Spring-opened garden shears need a catch piece that ties their two handles together in storage.

It swings on a 4 mm rivet through a lug 2.8 mm thick. The set rivet leaves 1.4 mm of room on each side of the lug. All distances are from the rivet's axis:
- The other handle has a hook-shaped catch, 2.8 mm thick. Its seat lies at 12.8 mm and its notch is open up to 16.5 mm.
- The handles pull the latch against the seat with 35 N.
- Squeezing the handles frees it by 1 mm. It then swings back 100° onto the grip, and must stay there by itself in any attitude.
- The thumb of either hand moves it, with 10 N at most.

It gets wet and dirty. 100,000 are needed each year.

With 1.4 mm free on each side of the lug, a single bent wire of that thickness does the whole job. Spring steel lets the legs grip the lug. The wire is bent, stress relieved, nickel plated and baked.

An eye at each end wraps 285° round the rivet, with a 4.2 mm opening. The eyes are drawn 2.4 mm apart. The legs are bent 4° further inward than drawn and sprung over the 2.8 mm lug, so friction parks the loop where the thumb leaves it. The drag has to be tested against the 10 N limit.

The loop's end has its centre line 13.5 mm from the rivet, which puts the underside of the wire on the seat at 12.8 mm. The legs flare by 28° to a width of about 11 mm, so the loop stands some 4 mm out on each side of the catch for either thumb. A flat of 3.9 mm at the end crosses the 2.8 mm catch squarely.

The bends have a centre-line radius of 3 mm, which is an inside radius of over 1.5 wire diameters.

CAD program (CadQuery, mm):

```python
"""Latch."""

import math
import cadquery as cq

LUG_T = 2.8
LATCH_WIRE, LATCH_L = 1.4, 13.5  # the length runs from the rivet to the loop's end
LATCH_NECK, LATCH_FLARE, LATCH_R, EYE_WRAP = 3, 28, 3, 285
LATCH_BITE = 0.2
RIVET_HOLE = 4.2
EYE_R = (RIVET_HOLE + LATCH_WIRE) / 2


def eye_point(angle, z):
    """A point on an eye's centre line."""
    a = math.radians(angle)
    return cq.Vector(EYE_R * math.cos(a), EYE_R * math.sin(a), z)


def latch_wire():
    """The wire's centre line, eye to eye, about the rivet; the legs leave the eyes at the rear and the loop ends over them."""
    leg, neck = math.sqrt(LATCH_L**2 - EYE_R**2), (LUG_T + LATCH_WIRE) / 2 - LATCH_BITE
    flare = math.radians(LATCH_FLARE)
    knee = LATCH_NECK + LATCH_R * math.tan(flare / 2)
    side = [(0, neck), (knee, neck), (leg, neck + (leg - knee) * math.tan(flare))]
    points = side + [(y, -z) for y, z in reversed(side)]
    loop = cq.Wire.makePolygon([cq.Vector(EYE_R, y, z) for y, z in points]).fillet(LATCH_R)
    first = cq.Edge.makeThreePointArc(*[eye_point(a, neck) for a in (-EYE_WRAP, -EYE_WRAP / 2, 0)])
    last = cq.Edge.makeThreePointArc(*[eye_point(a, -neck) for a in (0, -EYE_WRAP / 2, -EYE_WRAP)])
    path = cq.Wire.assembleEdges([first, *loop, last])
    return path.rotate(cq.Vector(0, 0, 0), cq.Vector(0, 0, 1), math.degrees(math.asin(EYE_R / LATCH_L)))


wire = latch_wire()
result = (
    cq.Workplane(cq.Plane(origin=wire.startPoint(), normal=wire.tangentAt(0)))
    .circle(LATCH_WIRE / 2)
    .sweep(wire)
)
```
